The plug-in cables and supply hoses of a stone-carving machine meet it at the rear, on a removable panel that also covers the frame from about 100 to 685 mm above the floor. From the machine's middle and the floor, the legs offer M5 threads at 405 mm to each side, 130, 320 and 510 mm up, and two 40 mm drain stubs pass through at 190 mm to each side, 650 mm up, with up to 2 mm of welding error. The panel must find room for one M22 spindle socket, four M20 power sockets, seven M12 signal sockets, three M16 water unions and an M5 earth stud, with nuts up to 27 mm across flats; it gets wet, takes the push of plugs, and 60 are needed a year.

Everything here is a hole in a plane, so I laser-cut a flat sheet of DC01 and powder coat it, with the earth point masked. No fold stiffens it; 2 mm is 2.4 times as stiff as 1.5 mm when a plug is pushed in, though it will still flex.

The panel is 894 x 585 mm. The connectors stand between the drains, so the drain hoses hang past them. They have a 45 mm pitch, which leaves about 15 mm between the corners of the largest nut and its neighbour. Spindle and power sockets are 480 mm up, signals at 420 and water unions at 340, so a leaking union drips away from the plugs. The earth stud has its own place, 300 mm to one side.

Connector holes are 0.5 mm over size. Those for the drains are 44.5 mm, which takes up the welding error. The outer edges are broken on both faces.

CAD program (OpenSCAD, mm):

```openscad
// Rear panel, drawn flat: x = 0 is the machine's middle, y runs up from the lower edge, 100 mm above the floor, and z runs inward from the outer face.

$fn = 96;
eps = 0.01;

BOTH = [1, -1];
RIM_BREAK = 0.3;  // on the cut edges that a hand meets
BODY_W = 900;
BODY_L = 1800;
FRAME_TOP = 685;
SIDE = BODY_W / 2;
MID = BODY_L / 2;
POST = 90;
LEG_X = SIDE - POST / 2;
REAR_SCREW_ZS = [130, 320, 510];
TROUGH_X = 190;
TROUGH_DEPTH = 37;
TROUGH_FALL = 1.4;
DRAIN_D = 40;
DRAIN_Z = 24;
DRAIN_PLAY = 2;
PANEL_Z = 100;
FRONT_W = 894;
CORNER_R = 3;
REAR_T = 2;
PORT_PLAY = 0.25;
// between the drains
SOCKET_PITCH = 45;
POWER_Z = 480;
SIGNAL_Z = 420;
WATER_Z = 340;
MAINS_D = 22;
POWER_D = 20;
SIGNAL_D = 12;
UNION_D = 16;
SCREW_D = 5;
MAINS_PORT = [-2 * SOCKET_PITCH, POWER_Z];
POWER_PORTS = [for (k = [-1:2]) [k * SOCKET_PITCH, POWER_Z]];
SIGNAL_PORTS = [for (k = [-3:3]) [k * SOCKET_PITCH, SIGNAL_Z]];
WATER_PORTS = [for (k = [-1:1]) [k * SOCKET_PITCH, WATER_Z]];
DRAIN_PORTS = [for (side = BOTH) [side * TROUGH_X, FRAME_TOP - TROUGH_DEPTH + DRAIN_Z - MID * tan(TROUGH_FALL)]];
FRAME_EARTHS = [-300, -120, -240, -180];
EARTH_PORT = [FRAME_EARTHS[0], POWER_Z];
REAR_SCREWS = [for (side = BOTH, z = REAR_SCREW_ZS) [side * LEG_X, z]];

module panel_blank() {
    hull()
        for (side = BOTH, y = [CORNER_R, FRAME_TOP - PANEL_Z - CORNER_R])
            translate([side * (FRONT_W / 2 - CORNER_R), y, 0]) {
                cylinder(r = CORNER_R - RIM_BREAK, h = REAR_T);
                translate([0, 0, RIM_BREAK])
                    cylinder(r = CORNER_R, h = REAR_T - 2 * RIM_BREAK);
            }
}

module ports(size, spots) {
    for (p = spots)
        translate([p[0], p[1] - PANEL_Z, -eps])
            cylinder(r = size / 2 + PORT_PLAY, h = REAR_T + 2 * eps);
}

difference() {
    panel_blank();
    ports(MAINS_D, [MAINS_PORT]);
    ports(POWER_D, POWER_PORTS);
    ports(SIGNAL_D, SIGNAL_PORTS);
    ports(UNION_D, WATER_PORTS);
    ports(DRAIN_D + 2 * DRAIN_PLAY, DRAIN_PORTS);
    ports(SCREW_D, concat([EARTH_PORT], REAR_SCREWS));
}
```
